We need 240 a year of the piece that carries a lens barrel beside its swivel block and lets the lens be lifted, in an infrared wafer sensor for a clean room. Taking the M2.5 pivot screw, which comes through the block from the front, as datum, the lens axis lies 26.5 mm inboard; there a barrel with a 20 mm shoulder and an M14 spigot, threaded from 2 mm behind the shoulder, is clamped by a 20 mm cap from behind, the whole weighing under 20 g. The piece lies flat in a channel of the block, whose floor is 10.2 mm below the screw, whose end wall is 8 mm outboard of it and whose roof slopes up toward the lens, and it must turn from 1.5° down to 14° up and stay where the screw clamps it.

A flat lever does this job: barrel at one end, pivot at the other. Laser-cut 5052 sheet gives the outline without a die, and only the M2.5 hole needs tapping. It is nickel-plated.

The sheet is 3 mm thick, so it covers the 2 mm unthreaded neck of the spigot and the cap clamps the plate before it runs out of thread. It also gives the pivot screw 3 mm of thread. The 14.4 mm hole passes the spigot and leaves a 2.8 mm wide ring under the shoulder, and the end is rounded to the barrel's own 20 mm.

The plate is 20 mm high and ends 5 mm beyond the pivot, with 5 mm corner radii. A square corner would sink to 10 cos 14° + 5 sin 14° = 10.9 mm below the screw and jam on the channel's floor at 10.2 mm; the rounded one reaches 9.9 mm. One screw is enough to hold the lift, as the barrel's weight turns it with only 0.2 × 26.5 = 5 N·mm.

The model, in FreeCAD:

```python
"""Lens plate. Origin: on the lens axis, in the middle of the sheet."""

import math

import FreeCAD as App
import Part
from FreeCAD import Vector

LENS_X = 17
LENS_PLATE_T = 3
LENS_PLATE_H = 20
LENS_PLATE_SCREW_X = 43.5
LENS_PLATE_END, LENS_PLATE_R = 48.5, 5
BARREL_HOLE_D = 14.4

Y = Vector(0, 1, 0)
y0 = -LENS_PLATE_T / 2
h = LENS_PLATE_H / 2
end = LENS_PLATE_END - LENS_X
xc, zc = end - LENS_PLATE_R, h - LENS_PLATE_R  # centre of the upper corner arc
d = LENS_PLATE_R * math.sqrt(0.5)


def point(x, z):
    return Vector(x, y0, z)


outline = Part.Wire([
    Part.LineSegment(point(0, -h), point(xc, -h)).toShape(),
    Part.Arc(point(xc, -h), point(xc + d, -zc - d), point(end, -zc)).toShape(),
    Part.LineSegment(point(end, -zc), point(end, zc)).toShape(),
    Part.Arc(point(end, zc), point(xc + d, zc + d), point(xc, h)).toShape(),
    Part.LineSegment(point(xc, h), point(0, h)).toShape(),
    Part.Arc(point(0, h), point(-h, 0), point(0, -h)).toShape(),
])
plate = Part.Face(outline).extrude(Y * LENS_PLATE_T)

barrel_hole = Part.makeCylinder(BARREL_HOLE_D / 2, LENS_PLATE_T, point(0, 0), Y)
screw_hole = Part.makeCylinder(
    2.5 / 2, LENS_PLATE_T, point(LENS_PLATE_SCREW_X - LENS_X, 0), Y
)

result = plate.cut(barrel_hole).cut(screw_hole)
Part.show(result)
```
